- Rear corner leg of the stand under a laboratory clean bench. One design must serve left and right.
- Heights are from the room floor. The cabinet rests on the leg at 670 mm. A 10 mm plate, 40 × 40 mm, closes the lower end; its top is at 35 mm and it takes the levelling foot.
- Two 40 mm square side rails meet the leg's front face, centred at 95 and 650 mm.
- Two long rear rails meet its inner face, centred at 165 and 590 mm. They must come off for painting and storage. Each ends in a closed 40 × 40 mm plate with a central M10 thread, so the screw can only come from the leg's side.
- Load: if the bench rocks on two diagonal feet, (265 kg × 9.81 + 230 N on the worktop) / 2 = 1,415 N.
- Indoors, wiped with 70% ethanol.
- 800 a year.

The leg has to carry 1,415 N and let two rails be bolted on from outside.

- **Stock:** 40 × 40 × 2.5 mm S235 tube, sawn square to 635 mm, drilled, welded into its end frame and powder-coated. The section matches the end plates and side rails, so every joint is a plain butt.
- **Bolt holes:** the inner wall has 11 mm holes, 130 and 555 mm above the lower end. They leave an M10 screw 0.5 mm all round.
- **Access holes:** the outer wall has 19 mm holes opposite. A 17.5 mm button head passes through and bears on the inner wall. Only that one wall is clamped, so tightening cannot squash the tube.
- **Strength:** at a pair of holes about 284 mm² of steel is left. 1,415 / 284 = 5 MPa in compression.
- **Both hands:** front and rear walls are plain, so half a turn about its length makes a right leg a left one.

The model, in CadQuery:

```python
"""Rear leg."""

import cadquery as cq

BASE_Z = 670
SQUARE, SQUARE_WALL, SQUARE_R = 40, 2.5, 5
LEG_Z = 25
REAR_RAIL_Z = (165, 590)
THREAD_PLATE = 10
LEG_L = BASE_Z - LEG_Z - THREAD_PLATE
BOLT_HOLE, ACCESS = 11, 19                 # bolts go in through the far wall and bear on the near one
RIGHT = 1
LEFT = -1


def square_tube(length, stations=(), *holes):
    """Tube along z about its middle, with holes (wall, diameter) at each station."""
    bore = SQUARE - 2 * SQUARE_WALL
    inside = cq.Workplane("XY").box(bore, bore, length).edges("|Z").fillet(SQUARE_R - SQUARE_WALL)
    tube = cq.Workplane("XY").box(SQUARE, SQUARE, length).edges("|Z").fillet(SQUARE_R).cut(inside)
    for wall, d in holes:
        tube = tube.cut(
            cq.Workplane("YZ")
            .pushPoints([(0, z) for z in stations])
            .circle(d / 2)
            .extrude(wall * SQUARE)
        )
    return tube


result = square_tube(LEG_L, [z - BASE_Z + LEG_L / 2 for z in REAR_RAIL_Z], (LEFT, BOLT_HOLE), (RIGHT, ACCESS))
```
